Behind a toy robot's column, a shallow well closes the body and holds four AAA cells (10.5 mm across, up to 44.5 long, pip at most 3.8 across, flat end at least 4.3) side by side under a door. With x from the centre, y backward from its joint with the front shell and z from the floor (mm), it sits on the base at z 26, with screws from below at (±17, 27.4, 22), and reaches forward to the column's cover at y -14, over shell bosses at (±28.8, -2.7, 41.2); motors with 1.1 mm leads over them reach z 28.8, and the door, 62.9 wide and 1.4 thick, lies at z 42.6, with 6 mm tabs on the right at y 5 and 20 and necked 2.3 mm screws at (-28.4, 4.5 and 23). Contacts are 0.3 mm strips with 0.7 mm dimples, springs press each cell with up to 5.5 N, a reversed cell must make no contact, and 50,000 wells are made a year.

One ABS moulding does the work of outer wall, cell bay and tie to the column. The bay is 49.4 mm long with 10.6 mm for each cell. Its underside at z 30.7 leaves 1.9 mm over the motors for the leads.

The contacts drop into drafted slots. In front of each plus, shoulders stand 4 mm apart: the pip passes, but a flat end of 4.3 mm or more stops 0.6 mm short of the dimple. Plus and minus signs are sunk in the floor.

A 1.4 mm deck runs forward under the door and is screwed down to the shell's bosses. The pockets for the door's tabs are open below, so the core forms them without a slide.

The holes for the door's screws are 2.5 mm wide for their first 3.8 mm, which lets the thread come free before it reaches the door. The rim stands 6 mm above the door.

The part in CadQuery (millimetres):

```python
"""Well. Here y = 0 lies 1 mm in front of the joint with the front shell, so each y is 1 mm more than in the brief."""

import math
import cadquery as cq

SKIN = 1.6  # nominal outer wall
THIN = 1.2  # walls and floor of the cell bay
DRAFT = 0.6
PLAY = 0.15
SCREW_D = 2.3
PILOT_D = 1.8
CLEAR_D = 2.5
BOSS_D = 4.6
COUNTERSUNK_HEAD_D = 4
NECK_END = 5.2
DOOR_PILOT_DEPTH = 9.2
STEP_Z = 26
SEAM_Y = 1
WELL_SCREW, WELL_SCREW_Z = (17, 28.4), 22
RIM_Z, LEDGE_Z, WELL_FLOOR_Z = 50, 48.3, 44
WELL_FOOT_PLAN = (35.15, -30, 250, 9, 34.9, 250, 9)
WELL_RIM_PLAN = (34.65, -30, 250, 9, 34.4, 250, 9)
RIM_W, LEDGE_W = 2.4, 0.5
DOOR_T = 1.4
DOOR_Z = WELL_FLOOR_Z - DOOR_T
DOOR_HALF = WELL_RIM_PLAN[0] - RIM_W - LEDGE_W - 0.3
WELL_DECK_Z = DOOR_Z - DOOR_T
WELL_DECK_HALF = 32
DECK_SCREW = (28.8, -1.7)
DOOR_SCREWS = [(-28.4, 5.5), (-28.4, 24)]  # screws hold the door's left edge, and tabs in the well's wall its right
DOOR_TAB_YS, DOOR_TAB_W, DOOR_TAB_L, DOOR_TAB_T = (6, 21), 6, 1.4, 1
CELL_PITCH = 10.6
BAY_HALF = 24.7
BAY_FLOOR_Z, BAY_FRONT_Y = 31.9, -12.6
CELL_YS = [BAY_FRONT_Y + 0.1 + CELL_PITCH * (k + 0.5) for k in range(4)]
CELL_WAYS = (1, -1, 1, -1)  # the side at which each has its plus
CONTACT_MARGIN = 3.7
TAG_W = 2.4
POST_W = 4.4
POST_H = 7.6
PLUS, MINUS = 1, -1
SLOT_W, SLOT_PAD, SLOT_PLAY = 0.4, 1.6, 0.1
MOUTH_WS = {PLUS: 4, MINUS: 5.6}  # only a pip passes the shoulders at a plus; the flat end of a reversed cell stays 0.6 off the dimple
MARK_AT, MARK_L, MARK_W, MARK_DEPTH = 18.5, 4, 0.8, 0.25  # plus and minus under each cell
FOOT_ROUND = 0.9
BACK_Y = -13
BACK_INNER_Y = BACK_Y - SKIN
X, Y, Z = cq.Vector(1, 0, 0), cq.Vector(0, 1, 0), cq.Vector(0, 0, 1)
SIDES = (-1, 1)


def lean(length, angle=DRAFT):
    return length * math.tan(math.radians(angle))


def span(middle, half):
    return middle - half, middle + half


def block(xs, ys, zs):
    middle = tuple(sum(pair) / 2 for pair in (xs, ys, zs))
    return cq.Workplane("XY", origin=middle).box(*(abs(b - a) for a, b in (xs, ys, zs)))


def rib(xs, ys, zs, way, draft=DRAFT):
    """A drafted block that has these sizes at its tip, which points along way."""
    size = cq.Vector(*(abs(b - a) for a, b in (xs, ys, zs)))
    middle = cq.Vector(*(sum(pair) / 2 for pair in (xs, ys, zs)))
    length = abs(size.dot(way))
    root = cq.Plane(middle - way * (length / 2), X, way)
    w, h = (abs(size.dot(d)) + 2 * lean(length, draft) for d in (root.xDir, root.yDir))
    return cq.Workplane(root).rect(w, h).extrude(length, taper=draft)


def cone(at, way, d0, d1, length):
    return cq.Workplane(obj=cq.Solid.makeCone(d0 / 2, d1 / 2, length, cq.Vector(at), way))


def peg(at, way, d, length):
    """A drafted pin that is d across at its tip."""
    return cone(at, way, d + 2 * lean(length), d, length)


def pilot(mouth, way, depth):
    """The hole for a thread-forming screw, with its lead-in."""
    return peg(mouth, way, PILOT_D - lean(depth), depth).union(cone(mouth, way, SCREW_D + 0.1, PILOT_D, 0.3))


def captive_pilot(mouth, way):
    """The hole for a door's screw, whose thread backs out into the wide part and is free there before it meets the door."""
    wide = NECK_END - DOOR_T
    return peg(mouth, way, CLEAR_D, wide).union(pilot(cq.Vector(mouth) + way * wide, way, DOOR_PILOT_DEPTH - wide))


def boss(tip, way, length, depth):
    """A screw boss that points along way and ends at tip."""
    return peg(cq.Vector(tip) - way * length, way, BOSS_D, length).cut(pilot(tip, -way, depth))


def countersunk_hole(at, way, d):
    shank = cq.Workplane(obj=cq.Solid.makeCylinder(d / 2, DOOR_T, cq.Vector(at), way))
    return shank.union(cone(at, way, COUNTERSUNK_HEAD_D + 0.2, d, (COUNTERSUNK_HEAD_D + 0.2 - d) / 2))


def plan(sizes, z, inset=0.0):
    """A level outline with straight sides, crowned ends and round corners."""
    half, ends = sizes[0] - inset, (sizes[1:4], sizes[4:])
    outline = cq.Workplane("XY", origin=(0, 0, z))
    for out, (y, crown, r) in zip(SIDES, ends):
        y, crown, r = y - out * inset, crown - inset, r - inset
        turn = math.asin((half - r) / (crown - r))
        cx, cy = half - r, y - out * (crown - (crown - r) * math.cos(turn))
        arc = [(cx + r * math.sin(a), cy + out * r * math.cos(a)) for a in (turn, turn / 2 + math.pi / 4, math.pi / 2)]
        near = [(out * px, py) for px, py in arc]
        far = [(-out * px, py) for px, py in arc]
        outline = outline.moveTo(*near[2]) if out < 0 else outline.lineTo(*near[2])
        outline = outline.threePointArc(near[1], near[0]).threePointArc((0, y), far[0]).threePointArc(far[1], far[2])
    return outline.close().val()


def loft(low, high):
    return cq.Workplane(obj=cq.Solid.makeLoft([low, high], True))


def contact_slots(seats, depth):
    """Slots for the cell contacts. Each seat: the contact's plane, whose z points at the cell and whose y points out of the bay, and the poles that it meets."""
    slots = []
    for seat, poles in seats:
        cells = len(poles)
        slot = rib(span(0, contact_half(cells) + SLOT_PLAY), (0, depth), (0, SLOT_W), -Y, draft=0.55)
        for x, pole in zip(pole_xs(cells), poles):
            slot = slot.union(rib(span(x, MOUTH_WS[pole] / 2), (0, depth), (0.2, SLOT_PAD + 0.3), -Y))
            mark = cq.Workplane("XY", origin=(x, 0, BAY_HALF - MARK_AT))
            slot = slot.union(mark.box(MARK_W, 2 * MARK_DEPTH, MARK_L))
            if pole == PLUS:
                slot = slot.union(mark.box(MARK_L, 2 * MARK_DEPTH, MARK_W))
        if cells == 1:
            slot = slot.union(block(span(0, TAG_W / 2 + 0.2), (-THIN - 0.5, 0.1), (0, 1.1)))
        else:
            slot = slot.union(rib(span(0, CELL_PITCH / 2), (POST_H, depth), (0.2, SLOT_PAD + 0.3), -Y))
            slot = slot.cut(rib(span(0, POST_W / 2 - lean(POST_H)), (0, POST_H), (-0.5, SLOT_PAD), Y))
        slots.append(cq.Workplane(obj=slot.val().moved(cq.Location(seat))))
    return slots


def bay_seats():
    """From the pack's minus to its plus, through the cells in turn."""
    ys = CELL_YS
    places = [(-1, ys[0], (MINUS,)), *((s, (a + b) / 2, (-s, s)) for s, a, b in zip(CELL_WAYS, ys, ys[1:])), (-1, ys[3], (PLUS,))]
    return [(cq.Plane((s * BAY_HALF, y, BAY_FLOOR_Z), Y * -s, X * -s), poles) for s, y, poles in places]


def door_pockets():
    """Room for the door's tabs in the well's wall, open below"""
    return [
        rib((DOOR_HALF - 1, DOOR_HALF + DOOR_TAB_L + PLAY), span(y, DOOR_TAB_W / 2 + 0.3), (WELL_DECK_Z, DOOR_Z + DOOR_TAB_T + PLAY), Z)
        for y in DOOR_TAB_YS
    ]


def pole_xs(cells):
    return [CELL_PITCH * (k - (cells - 1) / 2) for k in range(cells)]


def contact_half(cells):
    return CONTACT_MARGIN + (cells - 1) * CELL_PITCH / 2


def level(z, inset=0.0):
    f = (z - STEP_Z) / (RIM_Z - STEP_Z)
    return plan([a + f * (b - a) for a, b in zip(WELL_FOOT_PLAN, WELL_RIM_PLAN)], z, inset)


under, inner = WELL_DECK_Z, RIM_W + LEDGE_W

bay = rib(span(0, BAY_HALF + THIN), (BAY_FRONT_Y - THIN, 40), (BAY_FLOOR_Z - THIN, under + 0.5), -Z)
bay = bay.intersect(cq.Workplane(obj=cq.Solid.extrudeLinear(level(RIM_Z, 0.7), [], Z * -30)))

bay_room = rib(span(0, BAY_HALF - SLOT_PAD), (BAY_FRONT_Y, 40), (BAY_FLOOR_Z, DOOR_Z + 0.1), -Z)
bay_room = bay_room.intersect(
    loft(plan(WELL_RIM_PLAN, BAY_FLOOR_Z, inner + 0.35), plan(WELL_RIM_PLAN, DOOR_Z + 0.1, inner + 0.2))
)

# the front edge, which meets the front shell
front = (
    cq.Workplane("YZ")
    .polyline([(-50, STEP_Z), (SEAM_Y + 0.05, STEP_Z), (SEAM_Y + 0.3, RIM_Z), (-50, RIM_Z)])
    .close()
    .extrude(40, both=True)
)

part = (
    loft(level(STEP_Z), level(RIM_Z))
    .edges("<Z")
    .fillet(FOOT_ROUND)
    .edges(">Z")
    .fillet(0.6)
    .cut(loft(level(STEP_Z, SKIN + 0.1), level(under, SKIN + 0.1)))
    .cut(loft(plan(WELL_RIM_PLAN, LEDGE_Z, RIM_W + 0.1), plan(WELL_RIM_PLAN, RIM_Z, RIM_W)))
    .cut(loft(plan(WELL_RIM_PLAN, DOOR_Z, inner + 0.1), plan(WELL_RIM_PLAN, LEDGE_Z, inner)))
    .cut(front)
    .union(block(span(0, WELL_DECK_HALF), (BACK_INNER_Y, SEAM_Y + 1), (under, DOOR_Z)))
    .union(bay)
    .cut(bay_room)
)
for slot in contact_slots(bay_seats(), DOOR_Z - BAY_FLOOR_Z + 0.1):
    part = part.cut(slot)
for a, b in zip(CELL_YS, CELL_YS[1:]):
    part = part.union(rib((-15, 15), span((a + b) / 2, 0.5), (BAY_FLOOR_Z - 0.2, BAY_FLOOR_Z + 2.6), Z))
for s in SIDES:
    part = part.union(boss((s * WELL_SCREW[0], WELL_SCREW[1], WELL_SCREW_Z), -Z, BAY_FLOOR_Z - 0.5 - WELL_SCREW_Z, 8.4))
    part = part.cut(countersunk_hole((s * DECK_SCREW[0], DECK_SCREW[1], DOOR_Z), -Z, CLEAR_D))
for x, y in DOOR_SCREWS:
    part = (
        part.union(peg((x, y, under + 0.2), -Z, BOSS_D, DOOR_PILOT_DEPTH))
        .union(rib((x, -BAY_HALF - 1), span(y, 1.9), (under + 0.2 - DOOR_PILOT_DEPTH, under + 0.2), -Z))
        .cut(captive_pilot((x, y, DOOR_Z), -Z))
    )
for pocket in door_pockets():
    part = part.cut(pocket)

result = part
```
